Under the top skin of a drone's right outer wing lies this upper half of its filling; a lower half is bonded beneath. Datum: u outward from the wing's kink, 4 mm outboard of its joint, y forward, chord plane z = 0.

- Room: u = 36 to 908, y = -58.5 forward. The leading edge is at y = 145 (u = 33), 134 (235), 114 (485), 88 (685), 44 (835) and 8 (900). Upper surface: about 25 mm high at the root, 15 mm at y = -60; at u = 908 these are 12 and 10 mm.
- Skin: 0.4 mm plastic, bonded all over. It must not buckle at 0.63% shortening, from sun and a 3.8 g turn together.
- Tubes to hold, centred near z = 6: 22 mm at y = 50 to u = 165, then 19 mm to u = 540; 8 mm at y = -22, z = 2.7 from u = 400.
- A servo and its lead lie at the root, y = -30 to 34, within u = 84 and up to z = 16.
- Trapped air must escape.
- 100 a year.

A thin plastic skin buckles unless something holds it everywhere, and solid foam would do that with needless weight. So I rout rigid foam board from both sides: the outer surface to shape, and pockets from the flat back.

What remains is a face on 3 mm webs. The face is at least 2.4 mm thick behind the curved nose, where the skin is flattest and buckles first, and 1.7 mm further forward, but for the front edge of the foremost pockets, where the nose curves down and leaves about 1.3 mm. By estimate this bears 0.8% of shortening against the 0.63% asked; a test panel must confirm it.

The core lies 0.56 mm under the outer surface: 0.4 mm for the skin and 0.16 mm for the glue. Set for a skin of 0.3 mm, like the one beneath the wing, it would leave the glue only 0.06 mm.

Webs flank the main tubes to give them a bonding surface, and six cross webs divide the length. The pockets' corners have a 3 mm radius, to suit a ball cutter. The root is open for servo and lead. Notches in the webs, up to 45% of their height, join the pockets so that warm air can leave. The core stops about 3.6 mm short of the leading edge at the root, and less toward the tip, where foam would run out to a feather.

The part in FreeCAD (millimetres):

```python
"""Outer core right."""

import math

import FreeCAD as App
import Part
from FreeCAD import Vector

SKIN = 0.4  # the upper skin; the lower one is 0.3
GLUE = 0.1
BOND = 0.16
RIB_INSET = SKIN + BOND
HINGE_PLY = 1
PLY = 3
SPAN = 3200
DIHEDRAL = 3.6
NOSE_Y, HINGE_Y, TAIL_Y = 145, -60, -157  # leading edge, aileron hinge and trailing edge at the root
HINGE_ROOT, HINGE_TIP = 15, 9.7  # height of the upper surface at the hinge
KINK = 666
PANEL_START, PANEL_END = 33, 924  # along the outer wing, from the kink
TIP = (SPAN / 2 - KINK) / math.cos(math.radians(DIHEDRAL))
PLANFORM = [(0, 145, -155), (33, 145, -155), (235, 134, -153), (485, 114, -149), (685, 88, -142), (835, 44, -132), (900, 8, -125), (940, -24, -120)]
SPAR = (50, 6)
JOINER_D = 22
JOINER_LEG = 165
OUTER_SPAR, OUTER_SPAR_D = (100, 540), 19  # bonded in the joiner's bore, with a line of 0.2
TIP_SPAR, TIP_SPAR_D, TIP_SPAR_ENDS = (-22, 2.7), 8, (400, 917)
TIP_LAP = 16
WING_PLUG = (-24, 6)
CORE_FACE = 2.4
THIN_FACE = 1.7
WEB = 3
NOSE_WEB = 9
POCKET_R, CHANNEL_R, NOSE_CUT = 3, 2.55, 0.125  # the core stops 3.6 short of the leading edge at the root, 1.6 at the tip
OUTER_WEBS, OUTER_CROSS = (-27.5, 5.5, 96), (156, 280, 410, 530, 670, 795)  # two more webs flank the spar
VENT_WIDE, VENT_LONG, VENT_SHARE, VENT_Y = 6, 10, 0.45, (-8, 22)  # notches in the upper halves' webs let every pocket breathe: size, share of the web's height, y in the cross webs of outer wing and tail
HINGE_GAP = 0.3
SERVO_WIDE = 10
AILERON_SERVO_Z = 11
WING_SLOPE = HINGE_ROOT / (HINGE_Y - TAIL_Y)
HINGE_DROP = (HINGE_ROOT - HINGE_TIP) / (TIP - PANEL_START)


def steps(first, last, count):
    return [first + (last - first) * k / (count - 1) for k in range(count)]


def smooth(rows, x):
    """The row at x, on curves that pass through the given rows and never overshoot them."""
    rates = [[(v - u) / (b[0] - a[0]) for u, v in zip(a, b)] for a, b in zip(rows, rows[1:])]
    slopes = [rates[0], *([2 * p * q / (p + q) if p * q > 0 else 0 for p, q in zip(a, b)] for a, b in zip(rates, rates[1:])), rates[-1]]
    k = min(max(sum(r[0] <= x for r in rows) - 1, 0), len(rows) - 2)
    h = rows[k + 1][0] - rows[k][0]
    t = (x - rows[k][0]) / h
    return [(1 + 2 * t) * (1 - t) ** 2 * a + t * (1 - t) ** 2 * h * p + t * t * (3 - 2 * t) * b + t * t * (t - 1) * h * q for a, b, p, q in zip(rows[k], rows[k + 1], slopes[k], slopes[k + 1])][1:]


def spline(points):
    curve = Part.BSplineCurve()
    curve.interpolate(points, Parameters=[float(k) for k in range(len(points))])
    return curve.toShape()


def naca(s):
    return 5 * (0.2969 * s**0.5 - 0.126 * s - 0.3516 * s**2 + 0.2843 * s**3 - 0.1036 * s**4)


def contour(foil, inset=0.0, short=0.0, start=0.0):
    """(y, z) of the upper surface, from the leading edge to short of the hinge, where it has the foil's height and slope."""
    nose, tail, high, sweep = foil
    front, chord = nose - HINGE_Y, nose - tail
    rate = (naca(front / chord + 1e-4) - naca(front / chord - 1e-4)) / 2e-4 / chord
    full = (-WING_SLOPE - 4 * high / front) / (rate - 4 * naca(front / chord) / front)

    def height(d):
        return full * naca(d / chord) + (high - full * naca(front / chord)) * (d / front) ** 4

    points = []
    for t in steps(start, 1, 13):
        d = (front - short) * t * t
        angle = math.atan2(height(d + 1e-3) - height(d - 1e-3), 2e-3) if t else math.pi / 2
        points.append((nose - d - inset * math.sin(angle) * math.hypot(1, sweep), height(d) - inset * math.cos(angle)))
    return points


def outer_foil(u):
    """Leading edge, trailing edge, height at the hinge and sweep."""
    nose, tail = smooth(PLANFORM, u)
    return nose, tail - 2, HINGE_ROOT - HINGE_DROP * (u - PANEL_START), nose - smooth(PLANFORM, u + 1)[0]


def outer_stations(past=0.0):
    return [PANEL_START - past + (PANEL_END - PANEL_START + 2 * past) * (0.4 * t + 0.6 * math.sin(t * math.pi / 2)) for t in steps(0, 1, 17)]


RIB_END = HINGE_GAP + HINGE_PLY + 2 * GLUE  # ribs and cores stop at the hinge spar
OPEN_END = 5


def between(first, last, webs):
    """The spans that webs at the given places leave free."""
    edges = [first, *(w + s * WEB / 2 for w in webs for s in (-1, 1)), last]
    return list(zip(edges[::2], edges[1::2]))


def about(middle, size):
    return middle - size / 2, middle + size / 2


def foil_height(foil, y):
    return smooth(contour(foil)[::-1], y)[0]


def half_profile(x, foil, end):
    """One half of the room between the skins, from behind the leading edge back to end."""
    points = [Vector(x, y, z) for y, z in contour(foil, RIB_INSET, end - HINGE_Y, NOSE_CUT)]
    back = [Vector(x, p.y, GLUE / 2) for p in (points[-1], points[0])]
    return Part.Wire([spline(points), *Part.makePolygon([points[-1], *back, points[0]]).Edges])


def pocket(foil_at, face, x, rear, fronts):
    """The four corners between which a ball of POCKET_R sweeps out a pocket. Its floor is flat, and leaves the face at least as thick as given, but for the front edge under the curved nose."""
    r = POCKET_R
    plan = [(x[0] + r, rear + r), (x[1] - r, rear + r), (x[1] - r, fronts[1] - r), (x[0] + r, fronts[0] - r)]
    a, b, c, d = skin = [Vector(u, y, foil_height(foil_at(u), y)) for u, y in plan]
    n = (c - a).cross(d - b)
    n.normalize()
    level = min(p.dot(n) for p in skin) - RIB_INSET - face - r
    return [Vector(u, y, (level - u * n.x - y * n.y) / n.z) for u, y in plan]


def pocket_room(corners):
    back = [Vector(p.x, p.y, -10) for p in corners]
    wires = [Part.makePolygon([*points, points[0]]) for points in (corners, back)]
    return Part.makeLoft(wires, True, True).makeOffsetShape(POCKET_R, 1e-4)


def channel_room(channel):
    """A box with round upright corners, open at the back."""
    (x0, x1), (y0, y1), (z0, z1) = channel
    box = Part.makeBox(x1 - x0, y1 - y0, z1 - z0, Vector(x0, y0, z0))
    return box.makeFillet(CHANNEL_R, [e for e in box.Edges if e.BoundBox.ZLength > 1])


def spar_channel(place, d, ends):
    """A tube is bonded to the webs that flank it, and in its notches in the cross webs."""
    return ends, about(place[0], d + 2 * GLUE), about(place[1], d + 2 * GLUE)


def vent(foil, x, y, size=(VENT_WIDE, VENT_LONG)):
    """A notch across a web."""
    return about(x, size[0]), about(y, size[1]), (0, round(VENT_SHARE * foil_height(foil, y), 1))


def cross_vent(foil, x, y):
    return vent(foil, x, y, (VENT_LONG, VENT_WIDE))


def nose_web(u):
    nose, _, _, sweep = outer_foil(u)
    return nose - NOSE_WEB * math.hypot(1, sweep)


def make_outer_core_right():
    """Its root is open for the aileron's servo and lead."""
    first, last = PANEL_START + PLY + 3 * GLUE, PANEL_END - TIP_LAP - GLUE
    stations = [first, *(u for u in outer_stations(-GLUE) if first + 10 < u < last - 5), last]
    body = Part.makeLoft([half_profile(u, outer_foil(u), HINGE_Y + RIB_END) for u in stations], True, False, False, 8)
    pockets = []
    root, tip = first - OPEN_END, last + OPEN_END
    vents = [cross_vent(outer_foil(u), u, VENT_Y[0]) for u in OUTER_CROSS]
    for u in between(root, tip, OUTER_CROSS):
        flanks = about(SPAR[0], (JOINER_D if u[1] < JOINER_LEG else OUTER_SPAR_D) + WEB)
        webs = sorted(y for y in (*OUTER_WEBS, *flanks) if y + 10 < nose_web(u[1]))
        *spans, (last_rear, _) = between(HINGE_Y + RIB_END + WEB, NOSE_Y, webs)
        middle = sum(u) / 2
        vents += [vent(outer_foil(middle), middle, front + WEB / 2) for _, front in spans]
        for rear, fronts in [*((a, (b, b)) for a, b in spans), (last_rear, [nose_web(s) for s in u])]:
            face = CORE_FACE if rear < OUTER_WEBS[-1] else THIN_FACE
            pockets.append(pocket(outer_foil, face, u, rear, fronts))
    channels = [
        spar_channel(SPAR, JOINER_D, (root, JOINER_LEG + 4)),
        spar_channel(SPAR, OUTER_SPAR_D, (JOINER_LEG, OUTER_SPAR[1] + 4)),
        spar_channel(TIP_SPAR, TIP_SPAR_D, (TIP_SPAR_ENDS[0] - 4, tip)),
        ((root, 62), (-14, 34), (0, AILERON_SERVO_Z + SERVO_WIDE / 2 + 0.5)),
        ((root, 84), (WING_PLUG[0] - 6, 14), (0, AILERON_SERVO_Z + 2)),
    ]
    rooms = [pocket_room(corners) for corners in pockets] + [channel_room(channel) for channel in channels + vents]
    return body.cut(rooms).removeSplitter()


result = make_outer_core_right()
Part.show(result)
```
